Under a toy quadcopter's belly, a door must hold in a 15 g cell and carry a 4 g camera through rough landings, yet open by hand. Measured from the craft's middle and the floor, the bay is 26.3 mm wide from y = −25 to the open tail, its 0.9 mm skin has its underside at height 26.5, and its edges have 5.2 mm entry notches at y = −13 and 27, for tabs that then slide 6 mm forward to −19 and 21, and the edge at +x also has a latch notch at y = 2 to 5 and, for the latch's tooth to come in by, another at y = 8 to 11; a bridge crosses at y = −6 to 0, from height 29.5 to 30.4. The cell rests at height 30.4 and ends at y = 17.5, its end face spanning heights 31.1 to 37.2, while the camera needs 1.4 mm screws at y = −8.2 and 9 and holes for 1.6 mm pegs at y = −16 and 22; 200,000 a year.

A springy latch, tabs and ribs in one cheap piece mean a moulding. ABS bends enough for the latch. The wall is 1.1 mm and follows the hull up round the tail, so the door also closes the bay's open end.

Four tabs, 5 mm long, reach 1.4 mm over the bay's edges and carry the load. The latch is a square tooth on a 15 mm tongue, 0.8 mm deep in its notch. Lifting it 0.8 mm at 12 mm from the root strains the tongue by 1.5 × 1.1 × 0.8 / 12² = 0.9%, which ABS stands. A button under the tongue stands 1.4 mm out for the finger.

Low ribs come within 0.1 mm of the cell's underside. A cross wall stands 0.4 mm behind the cell and rises to 35 mm, so it overlaps the cell's end by 3.9 mm. Two ribs back it.

CAD program (build123d, mm):

```python
"""Battery door."""

import functools
import math
from build123d import *

ARM = 114.5  # middle to rotor axis
ARM_ANGLES = (45, 135, 225, 315)  # rear left, rear right, front right, front left, as the pilot sees them
SEAM, BELLY, WALL = 42, 26.5, 0.9
DRAFT = 0.7  # bosses, ribs and walls
HULL = [(26, 26, 0, 1, 2, 2), (32.6, 20.7, 12, 1, 2.1, 2.1), (40, 17.2, 25, 1, 2.3, 2.3), (47.5, 15.2, 38, 1, 2.6, 2.6), (55, 14, 50, 1, 2.9, 2.9),
        (63, 13.1, 61, 0.9, 3.1, 3.1), (71, 12.2, 70.5, 0.7, 3.1, 3.1), (79, 11.3, 79, 0.4, 3.1, 3.2), (86.5, 10.5, 86.5, 0.2, 3.1, 3.4),
        (93, 10, 93, 0, 3.2, 3.8), (98.5, 10.4, 98.5, 0, 3.5, 4), (103.5, 12.4, 103.5, 0, 4, 4.4), (108.5, 14.8, 108.5, 0, 4.4, 4.9),
        (ARM, 15.8, ARM, 0, 4.4, 5)]
HEIGHTS = [(-15, 64.5, 22.5), (0, 64.8, 22.5), (15, 64.5, 22.5), (27, 62.8, 22.5), (39, 59.4, 23), (50, 56.8, 26.4), (60, 54.8, 29.7), (70, 53.1, 32.2),
           (79, 51.8, 34.2), (87, 50.7, 35.7), (94, 49.6, 36.7), (101, 49.3, 36.5), (106, 49.3, 35.4), (111, 49.3, 34.7), (118, 49.3, 34.7),
           (128, 49.3, 34.7), (140, 49.3, 34.7)]
UPPER_LEAN, LOWER_LEAN = 4, 14  # degrees of the ellipse that are left off at the seam
CLEAR_D = 1.8
BAY_W, BAY_FRONT, BAY_CEILING, BAY_END = 26.3, -25, 38.7, 46
BRIDGE_Z = 29.5
DOOR_WALL = 1.1
DOOR_GAP = 0.2
DOOR_FRONT_GAP = 0.6  # room for the gate's vestige on the door's front edge; the tabs stop the door
TAB_YS, TAB_L, TAB_OUT, TAB_Z = (-19, 21), 5, 1.4, BELLY + WALL + 0.1
TONGUE_X, TONGUE_Y, TONGUE_L, TONGUE_SLOT = 8.3, 2, 15, 1
TOOTH_L, TOOTH_CATCH, TOOTH_RAMP, TOOTH_H, BUTTON_L, BUTTON_W, BUTTON_H = 3, 0.8, 1.6, 1.8, 4, 1.4, 1.4
DOOR_RIB_YS, DOOR_RIB_W, DOOR_RIB_T = (-21, -13, 3, 12.5), 13, 1.05
CELL_L = 42
CELL_Y = BAY_FRONT + 0.5
CELL_Z, CELL_END, CELL_PLAY = BRIDGE_Z + WALL, CELL_Y + CELL_L, 0.4
STOP_W, STOP_TOP, STOP_RIB_X = 24, 35, 3.5  # the wall behind the cell, from rail to rail, and the two ribs that back it and carry the cell's plug
LID_PLAY = 0.1
LID_PEG_YS = (-16, 22)
LID_PEG_D = 1.6
CAMERA_SCREW_YS = (-8.2, 9)


def faired(rows, steps):
    """Rows along the smooth curve that the given ones steer; the first and the last only set its end slopes."""
    out = []
    for k in range((len(rows) - 3) * steps + 1):
        i = min(k // steps, len(rows) - 4)
        u = k / steps - i
        weights = ((1 - u) ** 3, 3 * u ** 3 - 6 * u * u + 4, 3 * (u + u * u - u ** 3) + 1, u ** 3)
        out.append([sum(w * v for w, v in zip(weights, column)) / 6 for column in zip(*rows[i:i + 4])])
    return out


def with_neighbours(rows):
    return zip([rows[0], *rows], rows, [*rows[1:], rows[-1]])


def rod(d, z0, z1):
    return Solid.make_cylinder(d / 2, abs(z1 - z0), Plane.XY.offset(min(z0, z1)))


def block(x0, x1, y0, y1, z0, z1):
    return Solid.make_box(abs(x1 - x0), abs(y1 - y0), abs(z1 - z0), Plane((min(x0, x1), min(y0, y1), min(z0, z1))))


def drafted_block(x0, x1, y0, y1, foot, tip, draft=DRAFT):
    """A block with these sizes at its tip, which widens to its foot."""
    more = abs(tip - foot) * math.tan(math.radians(draft))
    return Solid.make_loft([Wire.make_polygon([(x0 - m, y0 - m, z), (x1 + m, y0 - m, z), (x1 + m, y1 + m, z), (x0 - m, y1 + m, z)])
                            for m, z in ((more, foot), (0, tip))], ruled=True)


def look_up(rows, miss):
    """The row, between two of the given ones, at which miss(row) rises through zero."""
    a, b = next((pair for pair in zip(rows, rows[1:]) if miss(pair[1]) >= 0), rows[-2:])
    part = miss(a) / (miss(a) - miss(b))
    return [u + (v - u) * part for u, v in zip(a, b)]


PROFILE = [(*row, *((after[k] - before[k]) / (after[0] - before[0]) for k in (1, 2))) for before, row, after in with_neighbours(faired(HEIGHTS, 12))]


def hull_rim(inset):
    """HULL, faired and moved inward; it meets the next arm and the pod without a kink."""
    second, last = HULL[1], HULL[-2]
    rows, out = faired([(second[1], second[0], -second[2], *second[3:]), *HULL, (2 * ARM - last[0], last[1], 2 * ARM - last[2], *last[3:])], 12), []
    for before, row, after in with_neighbours(rows):
        along = Vector(1, -1) if row is rows[0] else Vector(1, 0) if row is rows[-1] else Vector(after[0] - before[0], after[1] - before[1])
        rim = Vector(row[0], row[1]) - Vector(-along.Y, along.X).normalized() * inset
        out.append((rim.X, rim.Y, row[2], row[3], row[4] - inset / 10, row[5] - inset / 10))
    return out


def hull_section(side, inset, rim, row):
    """A curve from one row of the rim over the flank to the arm's middle."""
    lean, column = (math.radians(UPPER_LEAN), 1) if side > 0 else (math.radians(LOWER_LEAN), 2)

    def point(part):
        out = math.cos(lean + (math.pi / 2 - lean) * part) / math.cos(lean)
        s, t = row[2] + (row[0] - row[2]) * out, row[1] * out
        edge = look_up(rim, lambda r: r[0] ** 2 - s * s - r[3] * (r[1] ** 2 - t * t))
        heights = look_up(PROFILE, lambda r: r[0] - math.hypot(s, t))
        depth = heights[column] - SEAM - side * inset * math.hypot(1, heights[column + 2])
        rise = math.sqrt(1 - math.cos(lean) ** 2 * abs(s * t / (edge[0] * edge[1])) ** edge[column + 3])
        return Vector(s, t, SEAM + depth * (rise - math.sin(lean)) / (1 - math.sin(lean)))

    parts, step = [k / 10 for k in range(11)], 1e-3
    ways = [(point(step) - point(0)) / step, (point(1) - point(1 - step)) / step]
    return Wire([Edge.make_spline([point(part) for part in parts], ways, parameters=parts, scale=False)])


@functools.cache
def skin(side, inset=0):
    """The hull above (1) or below (-1) the seam, as a solid; with an inset, the room that much inside it."""
    rim = hull_rim(inset)
    ribs = [hull_section(side, inset, rim, row) for row in rim[::6]]
    flank = Shell.make_loft(ribs).face()
    pod = Face.revolve(ribs[-1].edge(), -180, Axis((ARM, 0, 0), (0, 0, 1)))
    faces = [face.rotate(Axis.Z, angle) for angle in ARM_ANGLES for face in (flank, flank.mirror(Plane.XZ), pod)]
    outline = Wire([edge for face in faces for edge in face.edges() if abs((edge @ 0.5).Z - SEAM) < 1e-4])
    hull = Solid(Shell([*faces, Face(outline)]))
    return hull if side > 0 else hull.split(Plane.XY.offset(BELLY + inset)).solid()


def bay(more=0):
    """The room of the battery bay, open to the tail; with more, that much larger all round."""
    half = BAY_W / 2 - 0.15 + more
    return drafted_block(-half, half, BAY_FRONT + 0.15 - more, BAY_END, BELLY - 1, BAY_CEILING + more)


@functools.cache
def make_door():
    floor, half, rail_top, stop = BELLY + DOOR_WALL, BAY_W / 2 - DOOR_GAP, BRIDGE_Z - 0.15, CELL_END + CELL_PLAY
    root = TONGUE_Y + TONGUE_L
    with BuildPart() as backing:
        with Locations((STOP_RIB_X, 0), (-STOP_RIB_X, 0)):
            add(drafted_block(-DOOR_RIB_T / 2, DOOR_RIB_T / 2, stop + DOOR_RIB_T / 2, BAY_END, BELLY, STOP_TOP))
        add(skin(-1, DOOR_WALL / 2), mode=Mode.INTERSECT)
    with BuildPart() as door:
        add(skin(-1))
        add(bay(-DOOR_GAP), mode=Mode.INTERSECT)
        add(skin(-1, DOOR_WALL), mode=Mode.SUBTRACT)
        add(block(-BAY_W, BAY_W, BAY_FRONT, BAY_FRONT + DOOR_FRONT_GAP, BELLY - 1, SEAM), mode=Mode.SUBTRACT)
        for side in (1, -1):
            add(block(side * (half - DOOR_WALL - 0.05), side * (half - 0.05), BAY_FRONT + 1, TAB_YS[1] + TAB_L / 2, floor - 0.2, rail_top))
            for y in TAB_YS:
                add(block(side * (half - 0.5), side * (BAY_W / 2 + TAB_OUT), y - TAB_L / 2, y + TAB_L / 2, TAB_Z, TAB_Z + DOOR_WALL))
        for y in DOOR_RIB_YS:  # the cell lies on these and on the bridge
            add(block(-DOOR_RIB_W / 2, DOOR_RIB_W / 2, y - DOOR_RIB_T / 2, y + DOOR_RIB_T / 2, floor - 0.2, CELL_Z - 0.1))
        add(drafted_block(-STOP_W / 2, STOP_W / 2, stop, stop + DOOR_RIB_T, floor - 0.2, STOP_TOP))
        add(backing.part)
        add(block(TONGUE_X, BAY_W, TONGUE_Y - TONGUE_SLOT, root, floor, SEAM), mode=Mode.SUBTRACT)  # the rail stops at the tongue
        with BuildSketch(Plane.XY.offset(BELLY)):
            with Locations((TONGUE_X - TONGUE_SLOT, root)):
                Rectangle(BAY_W, TONGUE_L + TONGUE_SLOT, align=(Align.MIN, Align.MAX))
            with Locations((TONGUE_X, root)):
                Rectangle(BAY_W, TONGUE_L, align=(Align.MIN, Align.MAX), mode=Mode.SUBTRACT)
        extrude(amount=DOOR_WALL, mode=Mode.SUBTRACT)
        with BuildSketch(Plane.YZ.offset(half - 0.5)):  # the tooth: a ramp in front, square behind
            low = BELLY + WALL - TOOTH_CATCH
            Polygon((TONGUE_Y, TAB_Z), (TONGUE_Y + TOOTH_RAMP, low), (TONGUE_Y + TOOTH_L, low), (TONGUE_Y + TOOTH_L, low + TOOTH_H),
                    (TONGUE_Y, low + TOOTH_H), align=None)
        extrude(amount=TAB_OUT + DOOR_GAP + 0.5)
        with BuildSketch(Plane.XY.offset(BELLY)):
            with Locations((half - BUTTON_W, TONGUE_Y + BUTTON_L / 2 + 0.3)):
                SlotOverall(BUTTON_L, BUTTON_W, rotation=90)
        extrude(amount=-BUTTON_H)
        for ys, d in ((CAMERA_SCREW_YS, CLEAR_D), (LID_PEG_YS, LID_PEG_D + 2 * LID_PLAY)):
            with Locations(*[(0, y) for y in ys]):
                add(rod(d, BELLY, floor), mode=Mode.SUBTRACT)
    return door.part


result = make_door()
```
